- Holds a sliding lock rod at its distance from a cabinet door's skin, and lets it move lengthwise.
- Datum: the skin's inner face, on the axis of an M5 stud that is welded there. The stud is 25 long, with a foot 6.5 across and 0.8 high.
- The rod is a plated steel strip, 16 wide and 2.66 thick. Its near face runs 14.84 from the skin, and its slot is 8.3 wide.
- A washer 15 across and 1.2 thick and a nut 5 high close the stack, and are tightened hard; the rod must still slide.
- Stroke 17.7, a few times a day. The door's gasket presses the rod against the washer with up to 100 N.
- 1,200 a year.

The nut must clamp something other than the rod. So the guide is a stepped bush: a body 20 across carries the rod's near face, and a neck 8 across passes through the slot and takes the washer. The neck is 2.96 long against a strip of 2.66, which leaves 0.3 of play however hard the nut is pulled. Sideways the slot leaves 0.3 too.

The shoulder stands 14.69 from the skin and the whole bush is 17.65 high. With washer and nut that makes 23.85, inside the stud's 25.

A recess 7 across and 1.2 deep in the foot swallows the stud's weld flange, so that the bush sits on the skin.

It is round throughout, so it is turned from bar, drilled and parted, then recessed from the other end. Brass slides on zinc-plated steel, and needs no coating of its own.

The model, in build123d:

```python
"""Rod guide."""

import math
from functools import cache
from build123d import *

HEAVY_T = 2.66
COAT = 0.07  # powder, on each face
STUD_CLEAR = 7
CASE_T = 6
GEAR_T = 8
WAVE_GAP = 0.7
GEAR_IN = CASE_T + WAVE_GAP + 2 * COAT
ROD_IN = GEAR_IN + GEAR_T
GUIDE_D = 20
GUIDE_NECK = 8
GUIDE_BORE = 5.2
GUIDE_RECESS = 1.2
GUIDE_PLAY = 0.3
GUIDE_SHOULDER, GUIDE_H = ROD_IN - GUIDE_PLAY / 2, ROD_IN + HEAVY_T + GUIDE_PLAY / 2


def prism(sketch, start, end, plane=Plane.XY, mode=Mode.ADD, taper=0):
    """Extrudes a sketch along the plane's normal, from start to end."""
    extrude(plane.offset(start) * sketch, abs(end - start), dir=plane.z_dir * math.copysign(1, end - start), taper=taper, mode=mode)


def bosses(d, start, end, at=((0, 0),), plane=Plane.XY, mode=Mode.ADD):
    with BuildSketch() as s:
        with Locations(*at):
            Circle(d / 2)
    prism(s.sketch, start, end, plane, mode)


def holes(*sizes, **words):
    bosses(*sizes, **words, mode=Mode.SUBTRACT)


@cache
def make_rod_guide():
    with BuildPart() as p:
        bosses(GUIDE_D, 0, GUIDE_SHOULDER)
        bosses(GUIDE_NECK, 0, GUIDE_H)
        holes(GUIDE_BORE, 0, GUIDE_H)
        holes(STUD_CLEAR, 0, GUIDE_RECESS)
    return p.part


result = make_rod_guide()
```
